A key lock in a lift-out guard panel needs a tongue that turns a quarter turn, from hanging down to level, into the slot of an upright.

Take the lock's axis as datum, with depth 0 at the face where the tongue seats, positive into the machine. The lock ends in an 8 mm square with corners rounded to 1 mm, 3 long, with an M5 button head screw, 9.5 across the head, in its end. The upright's face is 60 from the axis. Its slot runs the full height, spans depths −0.7 to 7.5 and goes 12.25 into the upright; the outer 4.5 of that is the lip that holds. The panel can shift 3 mm either way along the wall. A rail's underside is 28 above the axis. A second lock sits 140 below it on the same panel; its tongue turns at the same depth and swings up to 69.1 from its own axis.

Someone may tug the key with 50 N. The place is dry and indoors. We need two a year.

The panel's 3 mm of shift sets the length. The tongue reaches 69 mm from the axis, which is 9 into the slot. Shifted away it still has 6, more than the 4.5 mm lip; shifted closer it has 12 of 12.25.

The corners have a radius of 6 mm, so the tip swings at 69.1 mm. Square corners would swing at 69.6 and touch the slot's floor when the panel sits close. The tongue of the lock below clears this one by 140 − 2 × 69.1 = 1.8 mm.

It is a flat strip, 78 × 18 × 4 mm, laser cut from mild steel and zinc plated. The short end stops 9 mm behind the axis, well below the rail. The 8.2 mm square hole fits the lock with 0.2 of play, and 4 mm of thickness stands 1 mm proud of the square, so the screw clamps it.

At the hole 9.8 mm of width remains: 50 N × 64.5 mm / 26 mm³ = 124 MPa, against a yield of 235.

The part in build123d (millimetres):

```python
"""End bay tongue. The lock's axis is at x = y = 0, and x points to the upright.
z runs against the depth: z = 4 is the face that seats on the lock, z = 0 the screw's side."""

from build123d import *

END_BAY_LOCKS = (60, (1062, 922))
LOCK_SQUARE = 8
LOCK_TONGUE = (18, 4, 9)
CUT = Mode.SUBTRACT
locks = END_BAY_LOCKS
bay = None

wide, thick, reach = LOCK_TONGUE
ahead, behind = locks[0] + reach, bay[1] - bay[0] - locks[0] + reach if bay else wide / 2
with BuildPart() as tongue:
    with BuildSketch():
        with Locations(((ahead - behind) / 2, 0)):
            RectangleRounded(ahead + behind, wide, 6)
        RectangleRounded(LOCK_SQUARE + 0.2, LOCK_SQUARE + 0.2, 1, mode=CUT)
    extrude(amount=thick)

result = tongue.part
```
